- Floor, front and rear wall of a mobile machine's electrical box. x forward from the slew axis, y left, z up, mm.
- Room: x −870 to −615. End plates close it at y ±280, a lid frame at z 821.
- Rails at z 650: M8 at x −832 and −660, y ±240.
- Devices, 76 long: M5 at x −805 and −715, y −207, −140, −15, 25, 72. Board posts, 4.2 shank: x −809 and −701, y 126 and 224.
- M6 earth screws in the floor: (−670,10), (−672,−205), (−660,75), (−834,135), (−668,150). One in the front wall: y 130, z 700.
- Front glands (y,z): M40 (−70,688), (−140,700); M16 (125,760), (165,760).
- Rear wall: 22 mm stop button (0,775); 22 mm main switch (−72,760) with four M5 on a 48 square.
- 10 mm² cores, vibration, dust, hosing down. 100 a year.

Everything heavy or earthed bolts to the floor and two long walls, so I make these from one sheet. A U of 3 mm S235 needs two bends, and its metal joins all earth points without a weld between them.

The walls stand at x −856 and −630. That leaves 89 mm between the devices' ends and the front wall, in which the stiff 10 mm² cores can turn.

The sheet is too thin for good threads. Devices get clinch nuts in 6.4 mm holes and earth screws in 8.7 mm holes. The board's posts press into 4.2 mm holes.

Gland and button holes are 0.5 mm over their threads. The main switch also gets four 5.5 mm holes, because a central nut alone could let it twist when the handle is turned.

The tray is powder coated, with its earth points masked, after the end plates and lid frame are welded on.

The model, in build123d:

```python
"""Box tray."""

import math
from collections import namedtuple
from build123d import *

CLEAR = {3: 3.4, 4: 4.5, 5: 5.5, 6: 6.6, 8: 9, 10: 11, 12: 13.5, 16: 17.5}
CLINCH = {5: (6.4, 8.7, 2), 6: (8.7, 11, 4)}  # self-clinching nuts: hole, body, height
HULL_IN = 215
HULL_T = 10
HULL_OUT = HULL_IN + HULL_T
RAIL_W = 30
RAIL_Y = HULL_OUT + RAIL_W / 2
BOX_X, BOX_Y, BOX_Z, BOX_H, BOX_T = (-856, -630), 280, 650, 171, 3
BOX_TOP = BOX_Z + BOX_H
BOX_BOLTS = [(x, y) for x in (-832, -660) for y in (-RAIL_Y, RAIL_Y)]
DEVICES = {"Motor breaker": (-207, 54, 75), "Contactor": (-140, 54, 95), "Control fuses": (-15, 36, 70), "Safety relay": (25, 23, 105),
           "Power supply": (72, 48, 105)}  # y, width, height
DEVICE_X = -760
DEVICE_L = 76
DEVICE_SCREWS = [(way * (DEVICE_L / 2 + 7), 0) for way in (-1, 1)]
BOARD_AT = (-755, 175)
BOARD_HOLES = (54, 49)
POWER_GLANDS, POWER_THREAD = {"mains": (-70, 688), "motor": (-140, 700)}, 40  # y and z in the front wall
FRONT_GLANDS, SIGNAL_THREAD = {"fan": (125, 760), "sensor": (165, 760)}, 16
STOP_AT = (0, 775)
SWITCH_AT = (-72, 760)
PANEL_THREAD = 22
SWITCH_SCREWS = [(a * 24, b * 24) for a in (-1, 1) for b in (-1, 1)]  # the 48 x 48 front mounting of cam switches takes the switching torque
EARTHS = {"mains": (-670, 10), "motor": (-672, -205), "lid": (-660, 75), "supply": (-834, 135), "0 V": (-668, 150)}  # in the floor, a screw for each conductor
BOND_AT = (130, 700)
Lobe = namedtuple("Lobe", "at r")


def polar(r, degrees, at=(0, 0)):
    return at[0] + r * math.cos(math.radians(degrees)), at[1] + r * math.sin(math.radians(degrees))


def bearing(a, b):
    return math.degrees(math.atan2(b[1] - a[1], b[0] - a[0]))


def contour(*nodes):
    """A face through corners (x, y), rounded corners (x, y, r) and, running anticlockwise, round Lobes."""
    rounds = [(n.at, n.r) if isinstance(n, Lobe) else (n[:2], 0) for n in nodes]
    lines = []
    for (a, ra), (b, rb) in zip(rounds, rounds[1:] + rounds[:1]):
        out = bearing(a, b) - math.degrees(math.acos((ra - rb) / math.dist(a, b)))
        lines.append([Vector(polar(ra, out, a)), Vector(polar(rb, out, b))])
    ways = [(b - a).normalized() for a, b in lines]
    arcs = []
    for k, node in enumerate(nodes):
        if len(node) == 3:
            back = node[2] * math.tan(math.radians(ways[k - 1].get_angle(ways[k]) / 2))
            lines[k - 1][1] -= ways[k - 1] * back
            lines[k][0] += ways[k] * back
        if (lines[k][0] - lines[k - 1][1]).length > 1e-6:
            arcs.append(Edge.make_tangent_arc(lines[k - 1][1], ways[k - 1], lines[k][0]))
    face = Face(Wire(arcs + [Edge.make_line(a, b) for a, b in lines]))
    return face if face.normal_at().Z > 0 else -face


def beside(path, distance):
    """The open polyline that runs at this distance to the left of path."""
    ways = [bearing(a, b) for a, b in zip(path, path[1:])]
    turns = [(a, (b - a + 180) % 360 - 180) for a, b in zip(ways[:1] + ways, ways + ways[-1:])]
    return [polar(distance / math.cos(math.radians(turn / 2)), way + turn / 2 + 90, p) for p, (way, turn) in zip(path, turns)]


def bent_section(path, t, r):
    """The section of a sheet of thickness t that lies left of path and is bent to the inner radius r."""
    near, far = list(path), beside(path, t)
    for k in range(1, len(path) - 1):
        left = (bearing(path[k], path[k + 1]) - bearing(path[k - 1], path[k])) % 360 < 180
        near[k], far[k] = (*near[k], r + t * left), (*far[k], r + t * (not left))
    return contour(*near, *far[::-1])


def prism(face, plane, start, end, mode=Mode.ADD):
    """Extrudes a face, drawn on plane, between two heights over it."""
    extrude(plane.offset(start) * face, end - start, dir=plane.z_dir, mode=mode)


def drill(d, starts, way, depth):
    add([Solid.make_cylinder(d / 2, depth, Plane(Vector(p), z_dir=way)) for p in starts], mode=Mode.SUBTRACT)


X = Vector(1, 0, 0)
Z = Vector(0, 0, 1)
BOTH = (-1, 1)  # the right side, which faces -y, and the left


def device_screws(name):
    return [(DEVICE_X + x, DEVICES[name][0] + y) for x, y in DEVICE_SCREWS]


def board_posts():
    return [(BOARD_AT[0] + a * BOARD_HOLES[0], BOARD_AT[1] + b * BOARD_HOLES[1]) for a in BOTH for b in BOTH]


x0, x1 = BOX_X
with BuildPart() as piece:
    prism(bent_section([(x0, BOX_TOP), (x0, BOX_Z), (x1, BOX_Z), (x1, BOX_TOP)], BOX_T, BOX_T), Plane.XZ, -BOX_Y, BOX_Y)
    floor = lambda d, spots: drill(d, [(*p, BOX_Z) for p in spots], Z, BOX_T)
    floor(CLEAR[8], BOX_BOLTS)
    floor(CLINCH[6][0], EARTHS.values())
    drill(CLINCH[6][0], [(x1, *BOND_AT)], -X, BOX_T)
    floor(CLINCH[5][0], [spot for name in DEVICES for spot in device_screws(name)])
    floor(4.2, board_posts())
    drill(POWER_THREAD + 0.5, [(x1, *p) for p in POWER_GLANDS.values()], -X, BOX_T)
    drill(SIGNAL_THREAD + 0.5, [(x1, *p) for p in FRONT_GLANDS.values()], -X, BOX_T)
    drill(PANEL_THREAD + 0.5, [(x0, *p) for p in (STOP_AT, SWITCH_AT)], X, BOX_T)  # IEC 60947-5-1 panel holes
    drill(CLEAR[5], [(x0, SWITCH_AT[0] + y, SWITCH_AT[1] + z) for y, z in SWITCH_SCREWS], X, BOX_T)

result = piece.part
```
